The front bumper of a large mining truck gets scraped near its ends. A replaceable plate on the front face, one at each end, should take the scrapes.

- The bumper is a box section 250 high with 12 walls and outer corner radii of 24.
- Taking the bumper's end as datum, the face is free for 965 inward.
- The wall behind is solid and can be drilled, but there is no access from inside the box.
- It must come off with hand tools in the field.
- Mud, stones and wash water.
- Needed: 300 a year.

With corner radii of 24, the bumper's flat face is 250 - 48 = 202 high. I make the plate 200 high so that it lies flat, and 670 long.

It is 6.35 structural steel, cut to outline with its holes in one operation, countersunk in a second and then painted. There are no bends and no tooling. If it is dented, a new one costs little.

Since nobody can reach a nut inside the box, four M8 screws go into threads in the 12 wall. A countersunk M8 x 20, whose length includes its head, lies 0.5 under the plate's face and leaves 14.2 for the wall, so the whole thickness is used. The holes are 9, but countersunk heads centre themselves, which forgives no drilling errors on a long bumper, so the wall's holes are spotted through a plate. They stand 600 by 140 apart, 35 and 30 from the edges, to hold the corners down. The corners have a radius of 8, so they don't catch clothing.

On plain holes, hexagon heads would stand 5.3 proud and take the scrapes first, and a head that is worn round or torn off can't be undone with hand tools. So the holes are countersunk at 90 degrees to 19 across, for countersunk socket screws with heads of 17.9. A 5 hexagon key undoes them, once the mud is picked out of their sockets.

The part in build123d (millimetres):

```python
"""Bumper cover.

The origin is the middle of the plate's back, 350 from the bumper's end and halfway up its face; x runs along the bumper, y up and z forward.
"""

import math
from build123d import *

def rect(x0, x1, y0, y1, r=0):
    return [(x0, y0, r), (x1, y0, r), (x1, y1, r), (x0, y1, r)]


def centred(w, h, r=0):
    return rect(-w / 2, w / 2, -h / 2, h / 2, r)


def grid(xs, ys, *rest):
    return [(x, y, *rest) for x in xs for y in ys]


def sized(points, d):
    return [(x, y, d) for x, y in points]


T6 = 6.35
BUMPER_COVER = (670, 200)
COVER_SCREWS = grid((-300, 300), (-70, 70))
COUNTERSINK = 19  # across, at 90 degrees: the M8 heads lie 0.5 under the face


def trace(points, closed=True):
    """Lines and arcs through points: (x, y) is a corner, (x, y, r) a rounded one (chamfered if r < 0), (x, y, None) lies on an arc."""
    if all(len(point) == 2 or point[2] == 0 for point in points):
        return Wire.make_polygon([point[:2] for point in points], closed)
    stops = []
    for k, point in enumerate(points):
        here = Vector(point[:2])
        if len(point) > 2 and point[2]:
            back, on = ((Vector(points[i % len(points)][:2]) - here).normalized() for i in (k - 1, k + 1))
            if point[2] < 0:
                stops += [(here - back * point[2], False), (here - on * point[2], False)]
                continue
            half = math.radians(back.get_angle(on)) / 2
            reach, rise = point[2] / math.tan(half), point[2] / math.sin(half) - point[2]
            stops += [(here + back * reach, False), (here + (back + on).normalized() * rise, True), (here + on * reach, False)]
        else:
            stops.append((here, len(point) > 2 and point[2] is None))
    stops += stops[:1] * closed
    with BuildLine(mode=Mode.PRIVATE) as line:
        for k in range(1, len(stops)):
            if stops[k][1]:
                ThreePointArc(stops[k - 1][0], stops[k][0], stops[k + 1][0])
            elif not stops[k - 1][1] and (stops[k][0] - stops[k - 1][0]).length > 1e-6:
                Line(stops[k - 1][0], stops[k][0])
    return line.wire()


def outline(points, holes=(), windows=()):
    """A sketch: an outline (or a diameter), less round holes (x, y, d) and windows."""
    ring = lambda x, y, d: Wire.make_circle(d / 2, Plane((x, y, 0)))
    face = Face(trace(points) if isinstance(points, list) else ring(0, 0, points), [ring(*h) for h in holes] + [trace(w) for w in windows])
    with BuildSketch(mode=Mode.PRIVATE) as sketch:
        add(face)
    return sketch.sketch


with BuildPart() as piece:
    extrude(outline(centred(*BUMPER_COVER, 8), sized(COVER_SCREWS, 9)), T6)
    add([Pos(x, y, T6 - COUNTERSINK / 2) * Solid.make_cone(0, COUNTERSINK / 2, COUNTERSINK / 2) for x, y in COVER_SCREWS], mode=Mode.SUBTRACT)

result = piece.part
```
